- Floor of the pressure tube in a hydraulic knee damper: it seals the tube, holds three bought valves and seats a spring.
- Datum: the cylinder's flat floor, heights upward, all on one axis.
- Cylinder: 33 mm bore at the floor. The reservoir's oil must reach the valves from below.
- Tube: 25 mm bore, 28 mm outside, lower end at 2 mm, with a 0.6 mm lead-in; it is clamped down on the plate. O-ring 23 × 1 in its bore.
- Valves, pressed in from above: two checks, 7 mm diameter, 5.5 mm port; one relief, 5.5 mm diameter, 4 mm port; all 9 mm long.
- Spring: 24 mm outside, 1.8 mm wire, seated at 4.7 mm.
- The piston's 17 mm neck comes down to 14.7 mm.
- Pressure above: 200 bar, so 9.8 kN.
- 300 a year, in oil.

The plate must stand on the floor under 9.8 kN and still let oil run beneath it. I turn it from 7075-T6 with a foot ring 18 to 27 mm in diameter and 1 mm high, then mill two crossing ways 8 mm wide through it. About 171 mm² of ring is left, which makes 57 MPa. Four flats, 28.4 mm apart, cut the rim so that oil gets down past it.

A 24.96 mm spigot centres the tube. Its O-ring groove begins 0.9 mm above the tube's end, clear of the lead-in, and squeezes the cord by a fifth.

The three valves stand in a 19 mm boss. They are packed with about 1.3 mm between them and 1.6 mm to the outside, so the boss still fits inside the spring and centres it. It ends at 14 mm, 0.7 below the piston's lowest point.

The model, in CadQuery:

```python
"""Valve plate. Floor of the pressure tube and seat of the spring; the oil passes its flats and the ways beneath it.
Here z = 0 lies 7.5 mm below the cylinder's floor."""

import cadquery as cq

LEAD = 0.5  # lead-in chamfers
PRESS = 0.03  # the valves' seats are reamed this much under size
SUMP_D, SUMP_Z = 33, (7.5, 14)
BORE = 25
LINING_Z = (9.5, 87)
SPIGOT_PLAY = 0.04
BASE_GROOVE_D = 23.4
BASE_GROOVE_Z = (10.4, 11.7)
BASE_FOOT_D, BASE_WAYS, BASE_FLATS, BASE_BOSS_D, BASE_TOP = (18, 27), (8, 1), 28.4, 19, 21.5
CARTRIDGE_L, CHECK, RELIEF_VALVE = 9, (7, 5.5), (5.5, 4)  # diameter, and that of the port below
CHECKS_AT, RELIEF_AT = [(4.2, -1.3), (-4.2, -1.3)], (0, 5)
SPRING_Z = 12.2

BASE_R, LINING_SEAT_R, BASE_WAYS_TOP = (SUMP_D - 0.1) / 2, (BORE - SPIGOT_PLAY) / 2, SUMP_Z[0] + BASE_WAYS[1]
BASE_SKIN = [(BASE_FOOT_D[1] / 2, SUMP_Z[0]), (BASE_FOOT_D[1] / 2, BASE_WAYS_TOP), (BASE_R, BASE_WAYS_TOP), (BASE_R, LINING_Z[0]), (LINING_SEAT_R, LINING_Z[0]),
             (LINING_SEAT_R, BASE_GROOVE_Z[0]), (BASE_GROOVE_D / 2, BASE_GROOVE_Z[0]), (BASE_GROOVE_D / 2, BASE_GROOVE_Z[1]), (LINING_SEAT_R, BASE_GROOVE_Z[1]),
             (LINING_SEAT_R, SPRING_Z - 0.2), (LINING_SEAT_R - 0.2, SPRING_Z), (BASE_BOSS_D / 2, SPRING_Z), (BASE_BOSS_D / 2, BASE_TOP - LEAD), (BASE_BOSS_D / 2 - LEAD, BASE_TOP)]
CARTRIDGES = [(CHECK, CHECKS_AT), (RELIEF_VALVE, [RELIEF_AT])]

plate = (
    cq.Workplane("XZ")
    .polyline([*BASE_SKIN, (0, BASE_TOP), (0, BASE_WAYS_TOP), (BASE_FOOT_D[0] / 2, BASE_WAYS_TOP), (BASE_FOOT_D[0] / 2, SUMP_Z[0])])
    .close()
    .revolve(360, (0, 0, 0), (0, 1, 0))
    .intersect(cq.Workplane("XY").box(BASE_FLATS, BASE_FLATS, 2 * BASE_TOP, centered=(True, True, False)))
)

way = cq.Workplane("XY", origin=(0, 0, BASE_WAYS_TOP)).rect(SUMP_D, BASE_WAYS[0]).extrude(-2 * BASE_WAYS[1])
plate = plate.cut(way).cut(way.rotate((0, 0, 0), (0, 0, 1), 90))

for (d, port), places in CARTRIDGES:
    plate = (
        plate.faces(">Z").workplane(origin=(0, 0, BASE_TOP))
        .pushPoints(places)
        .cboreHole(port, d - PRESS, CARTRIDGE_L)
    )

result = plate
```
